In a car clutch this part presses on the friction disc, 264 mm outside and 152 mm inside, and is drawn back to release it. Heights are from its friction face. Twelve springs, 18 mm inside, push on its back with 0.8 kN each, on a 202 mm circle in three groups of four, 21.8° apart. Midway between groups, three struts pull it back: each pushes up at 105.5 mm radius and 34.5 mm height with up to 5.3 kN, leaning by up to 9°. A strut is 3 mm thick, with two ears 21 mm apart that rise 3.5 mm higher. Under it a lever end, 33 mm wide, reaches 112 mm radius; the lever's sides, 32 mm apart, dip to 15 mm height near 84 mm radius. Windows 25.2 mm wide, about 120 mm out and 20 to 52 mm high, must turn the plate with 0.65 kN each. Three fixed 7.8 mm pins at 92 mm radius guide it, their ends down to 6.1 mm. Ten hill starts bring 300 kJ; 300 °C is the limit. We make 50,000 a year, balanced by drilling.

Heat sets the thickness. A grey iron ring 15.5 mm thick holds about 3.7 kg, so 300 kJ warms it by 160 K. EN-GJL-250 cast in green sand also gives a good rubbing face, which is turned.

Three lugs do two jobs. Their sides are milled to 25 mm to slide in the windows, and their tops hook inward over the struts. A core leaves a round throat under each hook for the lever end. At the throat the lug is 14.5 mm deep. Taken as 25 mm wide, it sees about 105 MPa in bending and tension at 5.3 kN, against a strength of 250. Lower down it keeps its wider cast root.

The strut's seat is machined at 34.5 mm, between two 4.5 mm slots for the ears. The guide holes are 8.5 mm wide. Six hollows, 2.5 mm deep, keep the levers' sides off the back. Twelve bosses, 6 mm high, locate the springs, and each has a cast dimple where the balancing drill can start.

The part in FreeCAD (millimetres):

```python
"""Pressure plate."""

import math
import FreeCAD as App
import Part
from FreeCAD import Vector

LEVER_ANGLES = (90, 210, 330)
GROUP_ANGLES = tuple(a + 60 for a in LEVER_ANGLES)  # a group of four springs lies between two levers
SPRING_CIRCLE_R, SPRING_PITCH = 101, 21.8
EYEBOLT_CIRCLE_R = 92
PLATE_BORE_R = 76
PLATE_R, PLATE_T, RIM_T, BACK_R = 132, 15.5, 6, 120
CAST_DRAFT, CAST_FILLET, LUG_STOCK = 1.5, 3, 3
BOSS_D, BOSS_H, BOSS_DRAFT, BOSS_FILLET = 15.5, 6, 3, 1.2
DIMPLE_D, DIMPLE_DEPTH, DRILL_POINT = 11, 1, 140  # cast alike in every boss, as a start for the balancer's drill
LUG_W, LUG_R, LUG_H, LUG_EDGE = 25, 128, 43, 5
CHEEK_Z, CHEEK_SLOPE, CHEEK_R = 18.5, 38, 8  # under the window's reach a lug keeps its cast width
HOOK_TIP, HOOK_BACK, HOOK_Z, HOOK_STOCK = 101, 113, 34.5, 1.5
HOOK_SEAT_X, EAR_SLOT_W, EAR_SLOT_DEPTH = 105.5, 4.5, 3.5
GUIDE_D, GUIDE_DEPTH = 8.5, 9.7
HOLLOW_X, HOLLOW_R, HOLLOW_DEPTH = 82, 30, 2.5
LEVER_W = 32

X, Y, Z = Vector(1, 0, 0), Vector(0, 1, 0), Vector(0, 0, 1)


def tan(degrees):
    return math.tan(math.radians(degrees))


def turn(degrees):
    return App.Placement(Vector(0, 0, 0), App.Rotation(Z, degrees))


def placed(tools, places):
    """Copies of the tools at all the given places."""
    copies = []
    for place in places:
        for tool in tools:
            copy = tool.copy()
            copy.Placement = place.multiply(tool.Placement)
            copies.append(copy)
    return copies


LEVER_PLACES = [turn(a) for a in LEVER_ANGLES]
SPRING_PLACES = [
    turn(a + (k - 1.5) * SPRING_PITCH).multiply(App.Placement(Vector(SPRING_CIRCLE_R, 0, 0), App.Rotation()))
    for a in GROUP_ANGLES
    for k in range(4)
]
THROAT_TOP, HOOK_SEAT_END = HOOK_Z - HOOK_STOCK, HOOK_SEAT_X + EAR_SLOT_W / 2
CHEEK_X = LUG_R - (THROAT_TOP - CHEEK_Z) / tan(CHEEK_SLOPE)


def polyline(points):
    """A wire through points (x, z) in the XZ plane."""
    return Part.makePolygon([Vector(x, 0, z) for x, z in points])


def revolved(wire):
    """The solid that a closed wire sweeps around the z axis."""
    return Part.Face(wire).revolve(Vector(0, 0, 0), Z, 360)


def closed_wire(arcs):
    """A closed wire of successive arcs, with straight lines across the gaps."""
    edges = []
    for arc, following in zip(arcs, arcs[1:] + arcs[:1]):
        edges.append(arc)
        start, end = arc.Vertexes[-1].Point, following.Vertexes[0].Point
        if start.distanceToPoint(end) > 1e-6:
            edges.append(Part.makeLine(start, end))
    return Part.Wire(edges)


def slot(length, width, height, center=Vector(0, 0, 0)):
    """A round-ended bar, long in x, standing on its center."""
    reach = Vector((length - width) / 2, 0, 0)
    outline = closed_wire([
        Part.makeCircle(width / 2, center + reach, Z, -90, 90),
        Part.makeCircle(width / 2, center - reach, Z, 90, 270),
    ])
    return Part.Face(outline).extrude(Vector(0, 0, height))


def blind_hole(diameter, depth, draft=0):
    """A blind hole below z = 0, with a drill's point."""
    floor = diameter / 2 - depth * tan(draft)
    return revolved(polyline([
        (0, 0),
        (0, -depth - floor / tan(DRILL_POINT / 2)),
        (floor, -depth),
        (diameter / 2, 0),
        (0, 0),
    ]))


def plate_casting():
    """The plate before its lugs are milled."""
    casting = revolved(polyline([
        (PLATE_BORE_R, 0),
        (PLATE_R, 0),
        (PLATE_R, RIM_T),
        (BACK_R, PLATE_T),
        (PLATE_BORE_R, PLATE_T),
        (PLATE_BORE_R, 0),
    ]))

    # Hollows into which the levers' flanges dip
    hollows = [
        Part.makeSphere(HOLLOW_R, Vector(HOLLOW_X, y, PLATE_T + HOLLOW_R - HOLLOW_DEPTH))
        for y in (-LEVER_W / 2, LEVER_W / 2)
    ]
    casting = casting.cut(placed(hollows, LEVER_PLACES))

    # Lugs
    nose = HOOK_TIP - LUG_STOCK
    corner = 2
    corner_y = LUG_W / 2 + LUG_STOCK + 1 - corner
    inner_x = nose + corner
    outer_x = math.sqrt((LUG_R - corner) ** 2 - corner_y ** 2)
    spread = math.degrees(math.atan2(corner_y, outer_x))

    def lug_outline(z):
        """The drafted outline of a lug at height z."""
        inset = (z - RIM_T) * tan(CAST_DRAFT)
        r = corner - inset
        return closed_wire([
            Part.makeCircle(r, Vector(inner_x, -corner_y, z), Z, 180, 270),
            Part.makeCircle(r, Vector(outer_x, -corner_y, z), Z, 270, 360 - spread),
            Part.makeCircle(LUG_R - inset, Vector(0, 0, z), Z, -spread, spread),
            Part.makeCircle(r, Vector(outer_x, corner_y, z), Z, spread, 90),
            Part.makeCircle(r, Vector(inner_x, corner_y, z), Z, 90, 180),
        ])

    lug = Part.makeLoft([lug_outline(RIM_T), lug_outline(LUG_H)], True, True)

    def is_foot(edge):
        """The foot of a lug, or the plate's back edge between the lugs at 330 and 90 degrees."""
        box, middle = edge.BoundBox, edge.CenterOfMass
        return (
            box.ZMin > RIM_T + 1
            and box.ZMax < PLATE_T + 1
            and math.hypot(middle.x, middle.y) > nose
            and (edge.Length < 2 * LUG_W or middle.x > PLATE_R / 2)
        )

    casting = casting.fuse(placed([lug], LEVER_PLACES))
    casting = casting.makeFillet(CAST_FILLET, [e for e in casting.Edges if is_foot(e)])

    # Cored throats, round from the plate's back up to the hook
    throat = THROAT_TOP - PLATE_T
    core = slot(2 * throat, throat, 2 * LUG_W)
    core.Placement = App.Placement(Vector(HOOK_BACK - throat, LUG_W, PLATE_T + throat / 2), App.Rotation(X, 90))
    casting = casting.cut(placed([core], LEVER_PLACES))

    # Spring bosses
    boss = Part.makeCone(BOSS_D / 2, BOSS_D / 2 - BOSS_H * tan(BOSS_DRAFT), BOSS_H, Vector(0, 0, PLATE_T))
    casting = casting.fuse(placed([boss], SPRING_PLACES))
    boss_feet = [e for e in casting.Edges if abs(e.Length - math.pi * BOSS_D) < 0.001]
    casting = casting.makeFillet(BOSS_FILLET, boss_feet)
    dimple = blind_hole(DIMPLE_D, DIMPLE_DEPTH, 2 * BOSS_DRAFT)
    dimple.translate(Vector(0, 0, PLATE_T + BOSS_H))
    casting = casting.cut(placed([dimple], SPRING_PLACES))

    # Rounded outer edge of the lugs
    edge = LUG_R - (LUG_H - RIM_T) * tan(CAST_DRAFT)
    x, z = edge - LUG_EDGE, LUG_H - LUG_EDGE
    outside = polyline([
        (x + LUG_EDGE, z),
        (x + 2 * LUG_EDGE, z),
        (x + 2 * LUG_EDGE, z + 2 * LUG_EDGE),
        (x, z + 2 * LUG_EDGE),
        (x, z + LUG_EDGE),
    ])
    arc = Part.Arc(
        Vector(x, 0, z + LUG_EDGE),
        Vector(x + LUG_EDGE * math.sqrt(0.5), 0, z + LUG_EDGE * math.sqrt(0.5)),
        Vector(x + LUG_EDGE, 0, z),
    )
    rounding = revolved(Part.Wire(outside.Edges + [arc.toShape()]))
    return casting.cut(rounding)


plate = plate_casting()

# Milled sides of the lugs: level along the hook, then down the outer face, running out in a fillet
for slope in (0, CHEEK_SLOPE):
    cheeks = [
        slot(4 * CHEEK_R, 2 * CHEEK_R, 2 * LUG_H, Vector(-CHEEK_R, y, -LUG_H))
        for y in (-LUG_W / 2 - CHEEK_R, LUG_W / 2 + CHEEK_R)
    ]
    for cheek in cheeks:
        cheek.Placement = App.Placement(Vector(CHEEK_X, 0, THROAT_TOP), App.Rotation(Y, 90 + slope))
    plate = plate.cut(placed(cheeks, LEVER_PLACES))

# Hooks: the nose, a seat for the strut, and two slots for its ears
nose_cut = Part.makeBox(LUG_W / 2, 2 * LUG_W, LUG_W, Vector(HOOK_TIP - LUG_W / 2, -LUG_W, HOOK_Z - LUG_W / 2))
seat_cut = Part.makeBox(
    LUG_W / 2, 2 * LUG_W, 4 * HOOK_STOCK, Vector(HOOK_SEAT_END - LUG_W / 2, -LUG_W, HOOK_Z - 4 * HOOK_STOCK)
)
ear_slots = []
for y in (-LUG_W / 2, LUG_W / 2):
    ear_slot = slot(2 * EAR_SLOT_DEPTH, EAR_SLOT_W, LUG_H)
    ear_slot.Placement = App.Placement(Vector(HOOK_SEAT_X, y, THROAT_TOP - 1), App.Rotation(Z, 90))
    ear_slots.append(ear_slot)
for tools in ([nose_cut], [seat_cut], ear_slots):
    plate = plate.cut(placed(tools, LEVER_PLACES))

# Guide holes for the eyebolts
guide = blind_hole(GUIDE_D, GUIDE_DEPTH)
guide.translate(Vector(EYEBOLT_CIRCLE_R, 0, PLATE_T))
plate = plate.cut(placed([guide], LEVER_PLACES))

result = plate.removeSplitter()
Part.show(result)
```
